Housing for the two lenses of a microscope eyepiece. Heights are from the upper end of the tube it rests on.

- Tube: bore 23.23 mm, outside 25 mm, at least 50 mm deep.
- Eye lens: 10 mm in diameter, 4.9 mm thick, flat face down at +4.6 mm, domed face up.
- Field lens: 20 mm in diameter, flat face up at -19.9 mm.
- A spacer, 19.9 mm in diameter, stands between them. A ring threaded M21 x 0.5 clamps the stack from below, its upper end at -22 mm.
- Lenses must share one axis, and the eye lens must be safe from fingers and spectacles.
- Lifted out by hand, often, and must not rock in the tube.
- No stray reflections.
- 20,000 a year.

One axis for two lenses means boring both seats in one chucking. The barrel is turned from aluminium 6061 with every seat opening downwards, and anodised black against reflections.

The eye lens goes in first. Its dome rests on the edge of a 9 mm window, inside a 10.1 mm seat. The bore below is 20.1 mm for the spacer and field lens, 0.1 mm over the glass, and ends in a relief and the M21 x 0.5 thread.

Outside, 25 mm of length at 23.18 mm diameter enters the tube. With 0.05 mm of play it can lean only 0.05/25 rad, about 0.1 degree. A 25 mm shoulder seats on the tube.

The head is 11 mm high, so the lens's dome lies 1.5 mm below the top. A 27 mm rim gives fingers a hold.

The part in CadQuery (millimetres):

```python
"""Eyepiece barrel."""

from math import sqrt
import cadquery as cq

EYEPIECE_D = 23.18
DRAW_D = 25
EYE_HEAD_H, EYE_RIM_D, EYE_RIM_H, EYE_BARREL_L, EYE_THREAD = 11, 27, 2.7, 25, 21
FIELD_LENS_Z = -22
EYE_LENS_Z = 4.6
FIELD_LENS = (20, 1.6, 2.6)
DOUBLET_20 = (10, 3.4, 1.5)
LENS_PLAY, LENS_LAND = 0.1, 0.5


def seat(lens):
    return lens[0] + LENS_PLAY


def window(lens):
    return lens[0] - 2 * LENS_LAND


def touch(lens):
    """How far from its back the lens's crown meets the ring of its window."""
    d, rim, crown = lens
    radius = (d * d / 4 + crown * crown) / (2 * crown)
    return round(rim + crown - radius + sqrt(radius**2 - window(lens) ** 2 / 4), 2)


rim, eye = EYE_HEAD_H - EYE_RIM_H, EYE_LENS_Z + touch(DOUBLET_20)

result = (
    cq.Workplane("XZ")
    # outside, from the foot up
    .moveTo(EYE_THREAD / 2, -EYE_BARREL_L)
    .lineTo(EYEPIECE_D / 2 - 0.3, -EYE_BARREL_L)
    .lineTo(EYEPIECE_D / 2, -EYE_BARREL_L + 0.3)
    .lineTo(EYEPIECE_D / 2, 0)
    .lineTo(DRAW_D / 2 - 0.2, 0)
    .lineTo(DRAW_D / 2, 0.2)
    .lineTo(DRAW_D / 2, rim)
    .lineTo(EYE_RIM_D / 2 - 0.3, rim)
    .lineTo(EYE_RIM_D / 2, rim + 0.3)
    .lineTo(EYE_RIM_D / 2, EYE_HEAD_H - 0.8)
    .tangentArcPoint((EYE_RIM_D / 2 - 0.8, EYE_HEAD_H), relative=False)
    # bore, from the eye down
    .lineTo(window(DOUBLET_20) / 2 + 1.5, EYE_HEAD_H)
    .lineTo(window(DOUBLET_20) / 2, EYE_HEAD_H - 1.5)
    .lineTo(window(DOUBLET_20) / 2, eye)
    .lineTo(seat(DOUBLET_20) / 2, eye)
    .lineTo(seat(DOUBLET_20) / 2, EYE_LENS_Z + 0.3)
    .lineTo(seat(FIELD_LENS) / 2, EYE_LENS_Z + 0.3)
    .lineTo(seat(FIELD_LENS) / 2, FIELD_LENS_Z + 1.4)
    .lineTo((EYE_THREAD + 0.1) / 2, FIELD_LENS_Z + 1.4)
    .lineTo((EYE_THREAD + 0.1) / 2, FIELD_LENS_Z + 0.5)
    .lineTo(EYE_THREAD / 2, FIELD_LENS_Z + 0.5)
    .close()
    .revolve(360, (0, 0), (0, 1))
)
```
